This shaft carries an anticlockwise rotor of a quadcopter: 3.4 N upward, 54 mN m and 5,600 rpm. Heights run from the lower face of the lower bearing. Two ball bearings with 3 mm bores sit at 0 to 4 and 22 to 26 mm, and the lower one takes the thrust through a DIN 6799 clip of size 2.3 under it. An acetal gear is pressed on from below. Its hub runs from 26.2 to 43.8 mm, with a bore of 3.02 mm up to 35 mm and at least 3.28 mm above. The propeller has a hexagonal socket, 4.6 mm across flats, from 44 mm to its seat at 46.4 mm, then a 3.15 mm bore. An M3 lock nut, 4 mm high, clamps it from 55 mm. Clockwise propellers have a 4.1 mm square socket and must not seat here. The yearly need is 100,000.

The propeller needs a seat and a key, and one collar does both: a hexagon 4.5 mm across flats and 2.6 mm high. It can't enter a 4.1 mm square socket, so the wrong propeller won't seat. The nut clamps the hub against this collar, and gear and bearings stay free of that load.

Cold heading upsets the collar from wire, where turning would cut most of a thicker bar away. The M3 thread is rolled. Stainless steel 420 can be hardened, and the 3 mm journal is then ground for the bearings.

Above the journal the shank is 3.1 mm, knurled where it grips the gear. The gear slides over the journal and bites only on the knurl, until its hub meets the collar. The clip's groove lies just under the lower bearing.

A side blow at the blades bends the journal above the upper bearing: 10 N x 24 mm / 2.65 mm³ = 90 MPa, low for hardened steel.

The part in CadQuery (millimetres):

```python
"""Anticlockwise shaft. Its lower end is at z = 0, 2.5 mm below the lower face of the lower bearing.

The constants that end in _Z are heights in the craft, where that face lies at 111.5.
The knurl in the gear, 3.1 mm across and 27 to 35 mm above that face, is drawn plain.
"""

import math

import cadquery as cq

PROP_Z = 155.5
ANTICLOCKWISE_KEY = (6, 4.5)
KEY_D = 5.4
KEY_Z = PROP_Z - 0.2
KEY_HEIGHT = 2.6
GEAR_Z = 138.5
BEARING_BORE = 3
BEARING_Z = (111.5, 133.5)
SHAFT_Z = 109
SHAFT_LENGTH = 63
SHAFT_THREAD = 7
SHANK_D = 3.1
CLIP_GROOVE = 2.3
CLIP_THICK = 0.6
GROOVE_WIDTH = 0.65
GROOVE_AT = BEARING_Z[0] - SHAFT_Z - CLIP_THICK
LEAD_IN = 0.3


def shaft_profile(journal=BEARING_BORE, thread=BEARING_BORE):
    """Radius and height up a rotor shaft: journal, knurl and shank, collar, the propeller's journal, thread."""
    knurl, collar, start = GEAR_Z - SHAFT_Z, KEY_Z - SHAFT_Z, SHAFT_LENGTH - SHAFT_THREAD
    r, shank, key, tip = journal / 2, SHANK_D / 2, KEY_D / 2, thread / 2
    return [(0, 0), (r - LEAD_IN, 0), (r, LEAD_IN), (r, knurl - 0.3), (shank, knurl), (shank, collar), (key, collar), (key, collar + KEY_HEIGHT - LEAD_IN), (key - LEAD_IN, collar + KEY_HEIGHT),
            (shank, collar + KEY_HEIGHT), (shank, start - 0.4), (tip, start), (tip, SHAFT_LENGTH - LEAD_IN), (tip - LEAD_IN, SHAFT_LENGTH), (0, SHAFT_LENGTH)]


sides, across = ANTICLOCKWISE_KEY

key = cq.Workplane("XY").polygon(sides, across / math.cos(math.pi / sides)).extrude(SHAFT_LENGTH)
groove = (
    cq.Workplane("XY", origin=(0, 0, GROOVE_AT))
    .circle(CLIP_GROOVE / 2 + 1)
    .circle(CLIP_GROOVE / 2)
    .extrude(GROOVE_WIDTH)
)

shaft = (
    cq.Workplane("XZ")
    .polyline(shaft_profile())
    .close()
    .revolve(360, (0, 0, 0), (0, 1, 0))
    .cut(groove)
    .intersect(key)
)

result = shaft
```
